One frame per serving robot, 2,000 a year, carries three shelves and a screen above the base and hides the cables to the screen.

Datum: midway between the two feet at the centre of their screws; y rearward, z up.
- Feet: flat faces at x ±205; M6 screws from inside at y ±7.5, z ±16.
- The legs lean back 8.5 degrees.
- Shelf brackets, on the inner sides: M5 screws in upright pairs, at z 196 and 234 (y 32), 397 and 435 (y 62), 598 and 636 (y 92).
- Screen bracket: under the top, about z = 892, M5 screws at x ±35. The screen's housing takes M4 screws from behind at x ±70.
- Cables: two of 4 mm up one leg, one up the other, with plugs already fitted.
- Plastic covers enclose the frame. Their 3.5 mm tapping screws pass through each leg, midway across it, at z 215, 416, 617 and 751; each shoulder takes four M3 screws from inside.
- Rest pins: one of 6 mm, pressed into each leg at y 0, z 30, hangs in a fork of the foot and carries the frame while its screws go in.
- Loads: 100 N rearward at z = 1,020; 10 kg a shelf; 150 N down on the top shelf, 342 mm ahead of its screws.

Cables with plugs fitted cannot be threaded through a closed tube, so the frame is an open channel and they are laid in from outside. It is extruded 6063, 40 mm deep and 20 mm wide, bent in one piece to a middle radius of 115 mm in temper T4, and only then aged to T6. The flanges' outer edges stretch by about 12% in the bend, and T6 can crack from 8% on. No joint weakens the shoulders.

The push on the screen governs: 100 N x 1.0 m over two legs is 50 N·m each. At the upper foot screws the section modulus is 3,950 mm³, which gives 13 MPa. The top sways about 3 mm, if the feet are stiff.

Strength would allow thinner walls, but the threads need depth. The web is 8 mm for M5 and M6, and the flanges are 6 mm for M4. The bracket holes are drilled in a jig after bending, in upright pairs rather than along the leaning legs, so the shelves hang level.

The part in build123d (millimetres):

```python
"""Arch frame. One channel, open to the outside, in which the cables lie.

Drawn on the arch's leaning plane: x across, y up the legs, z forward. Its origin, midway between the centres
of the bends, lies 118 behind and 788 above the brief's datum. Heights in the constants count from the floor,
234 below that datum.
"""

import math
from build123d import *

DRAFT = 1
CLEAR = {3: 3.4, 3.5: 3.8, 4: 4.5, 5: 5.5, 6: 6.6, 8: 9}  # clearance holes by screw size
SIDES = (-1, 1)
LEAN, LEAN_Z = 8.5, 234  # the frame leans back about the line y = 0 at this height
SHOULDER_X, SHOULDER_Z = 100, 1022  # centre of the bends
SHOULDER_IN = 99
SHOULDER_SCREW_ANGLES, SHOULDER_SCREW_AT = (19, 62), 10
POST_SCREW = 985
FRAME_X, FRAME_W, FRAME_H, FRAME_WEB, FRAME_FLANGE, FRAME_FOOT = 205, 20, 40, 8, 6, 208
FOOT_SCREWS = [(y, z) for y in (-7.5, 7.5) for z in (LEAN_Z - 16, LEAN_Z + 16)]
REST_D = 6
REST_Z = 264
SHELF_LOW = 508
SHELF_PITCH = 201
SHELVES = [SHELF_LOW + k * SHELF_PITCH for k in range(3)]
BRACKET_SCREWS = (-40, -78)
COVER_SCREW = -59
CROWN_SCREWS = (-35, 35)
SHELL_SCREWS = (-70, 70)


def tan(degrees):
    return math.tan(math.radians(degrees))


def polar(r, degrees):
    return r * math.cos(math.radians(degrees)), r * math.sin(math.radians(degrees))


def frame_y(z):
    """The middle of the arch frame at that height."""
    return (z - LEAN_Z) * tan(LEAN)


def leaning(origin, degrees):
    """A plane that faces forward and leans back."""
    c, s = polar(1, degrees)
    return Plane(origin, x_dir=(1, 0, 0), z_dir=(0, -c, s))


ARCH = leaning((0, frame_y(SHOULDER_Z), SHOULDER_Z), LEAN)
FRAME_R = FRAME_X + FRAME_W / 2 - SHOULDER_X
SHELL_HOLES = [(x, FRAME_R + 2) for x in SHELL_SCREWS]


def bracket_y(shelf):
    return frame_y(shelf + COVER_SCREW)


BRACKET_HOLES = [(bracket_y(shelf), shelf + z) for shelf in SHELVES for z in BRACKET_SCREWS]
COVER_HOLES = [(frame_y(z), z) for z in (*[shelf + COVER_SCREW for shelf in SHELVES], POST_SCREW)]


def shoulder_screw(angle, z=SHOULDER_SCREW_AT):
    """Where a screw enters the plastic cover inside the right shoulder, about 6 short of the frame; its z axis points at the bend's centre."""
    x, y = polar(SHOULDER_IN + SHOULDER_SCREW_AT * tan(DRAFT), angle)
    return Plane((SHOULDER_X + x, y, z), x_dir=(0, 0, 1), z_dir=(-x, -y, 0)).location


FRAME_LEG = (SHOULDER_Z - FRAME_FOOT) / math.cos(math.radians(LEAN))
CHANNEL = [(u, side * v) for side in SIDES for u, v in [(-FRAME_W / 2, FRAME_H / 2), (FRAME_W / 2, FRAME_H / 2), (FRAME_W / 2, FRAME_H / 2 - FRAME_FLANGE), (FRAME_WEB - FRAME_W / 2, FRAME_H / 2 - FRAME_FLANGE)][::-side]]


def facing(point, direction):
    """A place whose z axis points that way."""
    return Plane(point, z_dir=direction).location


def on_web(x, places):
    """Places (y, z) at that distance from the middle on both posts, facing inward."""
    return [facing((side * x, y, z), (-side, 0, 0)) for side in SIDES for y, z in places]


SHOULDER_HOLES = [Rot(0, turn, 0) * shoulder_screw(angle, z * SHOULDER_SCREW_AT) for turn in (0, 180) for z in SIDES for angle in SHOULDER_SCREW_ANGLES]
REST_HOLES = [ARCH.location.inverse() * place for place in on_web(FRAME_X, [(0, REST_Z)])]


def frame_holes():
    """Size, mouth and depth of each screw hole in the frame, on the arch's plane; whole sizes are tapped."""
    back = ARCH.location.inverse()
    sunk = FRAME_X - SHOULDER_X - SHOULDER_IN - SHOULDER_SCREW_AT * tan(DRAFT)
    return [
        *[(d, back * place, FRAME_WEB) for d, places in ((6, FOOT_SCREWS), (5, BRACKET_HOLES), (CLEAR[3.5], COVER_HOLES)) for place in on_web(FRAME_X, places)],
        *[(3, place * Pos(0, 0, -sunk), FRAME_WEB) for place in SHOULDER_HOLES],
        *[(5, facing((x, FRAME_R - FRAME_W / 2, 0), (0, -1, 0)), FRAME_WEB) for x in CROWN_SCREWS],
        *[(4, facing((x, y, -FRAME_H / 2), (0, 0, -1)), FRAME_FLANGE) for x, y in SHELL_HOLES],
    ]


x = SHOULDER_X + FRAME_R
with BuildPart() as frame:
    with BuildLine() as path:
        FilletPolyline((x, -FRAME_LEG), (x, FRAME_R), (-x, FRAME_R), (-x, -FRAME_LEG), radius=FRAME_R)
    with BuildSketch(Plane.XZ.offset(FRAME_LEG)):
        with Locations((x, 0)):
            Polygon(*CHANNEL, align=None)
    sweep(path=path.wire())
    for d, place, depth in frame_holes() + [(REST_D, place, FRAME_WEB) for place in REST_HOLES]:
        with Locations(place * Pos(0, 0, -depth / 2)):
            Cylinder(d / 2, depth + 1, mode=Mode.SUBTRACT)

result = frame.part
```
